Between a hot valve body and the insulating sheet under its actuator stands a spacer, which stays on the body when the actuator comes off. Positions count from the actuator's shaft axis, heights from the body's top.
- The sheet, 5 thick, covers x −35 to 67 and y ±55 and needs support over its face.
- Sheet and spacer together must rise past a jacket whose top is at 12.5.
- The actuator's boss, 44 across, hangs 12 below the sheet into a body recess 3 deep. It must touch nothing hot.
- Four M6 actuator screws pass at (−18, ±47) and (24, ±23), two 5 mm dowels at (−29, 0) and (52, 0).
- The body has an M5 thread at (15.4, −31.8) for this part alone. Above the spacer, the sheet and the actuator leave a niche round this screw, 12 wide, 12.5 high and open at the side, for its head and a 5 mm bush under it.
- Air at 7 bar crosses at (38, 0), sealed by 5 x 2 O-rings; the body has its own O-ring seat.
- Body temperature: up to 120 °C.

The spacer carries the clamping force of four M6 screws at 120 °C. I mill it from aluminium 6061-T6 plate, which keeps its height under that load.

The height is 10 mm. With the sheet that makes 15, which is 2.5 above the jacket, and it leaves 1 mm below the boss in its recess. A 46 mm hole leaves 1 mm of air round the boss as well.

The outline follows the sheet, so the sheet is backed everywhere. Screw holes are 6.6, and the dowel holes 5.5, because the dowels locate the actuator on the body and should not bind here. A separate 5.5 hole takes the M5 screw that holds the pedestal when the actuator is off. Bush and head stand 10 mm high in the 12.5 mm niche, so this hole needs no counterbore.

The air hole is 5 mm. Its O-ring seat in the upper face is 9 across and 1.5 deep, which squeezes the 2 mm cord by 25 %.

The part in CadQuery (millimetres):

```python
"""Pedestal."""

from math import acos, atan2, cos, hypot, radians, sin
import cadquery as cq

AIR_D = 5
TRANSFER_D, TRANSFER_H = 9, 1.5  # seat of an air transfer O-ring
FLANK_ANGLE = 56
FLANK_OUT = 41


def flank(y, r):
    """The circle that touches the actuator's slanted flank."""
    return (FLANK_OUT - r - abs(y) * sin(radians(FLANK_ANGLE))) / cos(radians(FLANK_ANGLE)), y, r


def both_sides(half):
    return half + [(x, -y, *rest) for x, y, *rest in reversed(half)]


EAR_X, EAR_Y, EAR_R = 57, 12, 10
FOOT = both_sides(
    [(-27, -25, 8), (-20, -49, 6), flank(-20, 35), flank(-30.5, -8.5), (EAR_X, -EAR_Y, EAR_R)]
)
PEDESTAL_H = 10
CLAMP_AT = (35, -5)
BOSS_D = 44
BOSS_ROOM = BOSS_D + 2
MOUNT_SCREWS = both_sides([(-18, -47), (24, -23)])
AIR_DROP = (38, 0)
FOOT_DOWELS = [(-29, 0), (52, 0)]
CLEAR = {3: 3.4, 4: 4.5, 5: 5.5, 6: 6.6, 8: 9}


def belt(circles):
    """The outline of a belt that runs anticlockwise round the circles."""
    spans = []
    for (x0, y0, r0), (x1, y1, r1) in zip(circles, circles[1:] + circles[:1]):
        angle = atan2(y1 - y0, x1 - x0) - acos((r0 - r1) / hypot(x1 - x0, y1 - y0))
        dx, dy = cos(angle), sin(angle)
        spans.append(((x0 + dx * r0, y0 + dy * r0), (x1 + dx * r1, y1 + dy * r1)))
    outline = cq.Workplane("XY").moveTo(*spans[0][0])
    for (_, end), (onward, _) in zip(spans, spans[1:] + spans[:1]):
        outline = outline.lineTo(*end).tangentArcPoint(onward, relative=False)
    return outline.close()


def foot_plate(height):
    return (
        belt(FOOT)
        .extrude(height)
        .faces(">Z")
        .workplane(origin=(0, 0, 0))
        .hole(BOSS_ROOM)
        .pushPoints(MOUNT_SCREWS)
        .hole(CLEAR[6])
        .pushPoints(FOOT_DOWELS)
        .hole(CLEAR[5])
        .pushPoints([AIR_DROP])
        .cboreHole(AIR_D, TRANSFER_D, TRANSFER_H)
    )


clamp_hole = (
    cq.Workplane("XY")
    .transformed(rotate=(0, 0, -FLANK_ANGLE))
    .moveTo(*CLAMP_AT)
    .circle(CLEAR[5] / 2)
    .extrude(PEDESTAL_H)
)

result = foot_plate(PEDESTAL_H).cut(clamp_hole)
```
